A robot's turret is stopped at the ends of its turn on the base by a loose polyurethane buffer, 50 mm in diameter, 80 mm long, with a 17 mm bore. The buffer slides along a curved channel. This part covers each end of it, so 600 are needed a year.

- The channel's outer wall has a radius of 173 mm about the robot's axis. The inner one is only about 7 mm high: its lowest 4 mm stand at a radius of 129 mm, the rest at 115 mm. The turret passes 57 mm above its flat floor.
- The buffer's straight axis lies 28 mm above the floor, and at its middle 138 mm from the robot's axis.
- Each outer face must lie 55 mm from the buffer's middle. There it meets either a flat abutment or a steel dog. The dog touches a band 18 mm wide, from 14 mm above the floor upward. The abutment is 43 mm high, and a slot that lets the dog through splits it from 12.5 mm above the floor upward; on the contact face this slot is 26 mm wide, with its middle on the buffer's axis.
- An overrun brings 28 kN.
- The part must stay on the buffer while it is pushed in through a window.
- Damp and paint mist get in.

The buffer ends 40 mm from its middle and the contact face lies at 55, so the shoe is a disc 15 mm thick. At 56 mm in diameter it rests on the floor, passes 1 mm under the turret and overlaps the buffer by 3 mm all round.

A plain disc would jam. Its outer corner would lie √(166² + 55²) = 174.9 mm from the robot's axis, beyond the 173 mm wall. A 7 × 7 mm chamfer brings the farthest point in to 172.8 mm.

The dog bears on about 18 × 34 mm, so 28 kN makes some 46 MPa. Beside and below its slot the abutment bears on only about 475 mm², which makes 59 MPa. Both are light work for C45 without hardening.

A spigot 17.5 mm in diameter and 14 mm long presses into the 17 mm bore and holds by the rubber's grip, without glue or screws. The whole part is round, so it is turned from a sawn slug, then zinc plated against the damp.

The part in build123d (millimetres):

```python
"""Stop shoe. Its outer face is z = 0, and z runs along the buffer's axis toward the buffer's middle."""

from functools import cache
from typing import NamedTuple
from build123d import *

class Round(NamedTuple):
    """A turned shape: steps (diameter, from, to) up the z axis, with its edges broken; a cone (across, along) may take the place of the first or the last outer one."""
    outside: list
    inside: list = ()
    edge: float = 0.5
    cone: tuple = ()
    top_cone: tuple = ()
    grooves: list = ()

    def contour(self, inner=False):
        steps, way, points = (self.inside, -1, []) if inner else (self.outside, 1, [])
        for k, (d, a, b) in enumerate(steps):
            for z, up, n in ((a, 1, k - 1), (b, -1, k + 1)):
                if 0 <= n < len(steps):
                    rise = way * (d - steps[n][0]) / 2
                else:
                    rise = 0 if inner and z not in self.ends else 9
                c = min(self.edge, rise / 2, (b - a) / 3)
                cone = {-1: self.cone, len(steps): self.top_cone}.get(n)
                across, along = cone if cone and not inner else (c, c)
                points += [(d / 2 - way * across, z), (d / 2, z + up * along)][::up] if c >= 0.2 else [(d / 2, z)]
        return points

    @property
    def ends(self):
        return self.outside[0][1], self.outside[-1][2]

    def section(self):
        inner, (low, high) = self.contour(True), self.ends
        if not inner:
            inner = [(0, low), (0, high)]
        if inner[0][1] > low:
            inner = [(0, low), (0, inner[0][1]), *inner]
        if inner[-1][1] < high:
            inner = [*inner, (0, inner[-1][1]), (0, high)]
        face = Face(Wire.make_polygon([(r, 0, z) for r, z in self.contour() + inner[::-1]]))
        return face - [groove.section() for groove in self.grooves] if self.grooves else face


def cut(*features):
    """Takes machined features off the part that is being built."""
    if features:
        add([solid for feature in features for solid in feature.solids()], clean=False, mode=Mode.SUBTRACT)


BUFFER_BORE = 17
SHOE_D = 56
SHOE_T = 15
SHOE = Round([(SHOE_D, 0, SHOE_T), (BUFFER_BORE + 0.5, SHOE_T, SHOE_T + 14)], edge=1, cone=(7, 7))


def turned(shape, *features):
    """A piece that is turned, then drilled and milled."""
    with BuildPart() as part:
        revolve(shape.section(), Axis.Z)
        cut(*features)
    return part.part


@cache
def make_stop_shoe():
    return turned(SHOE)


result = make_stop_shoe()
```
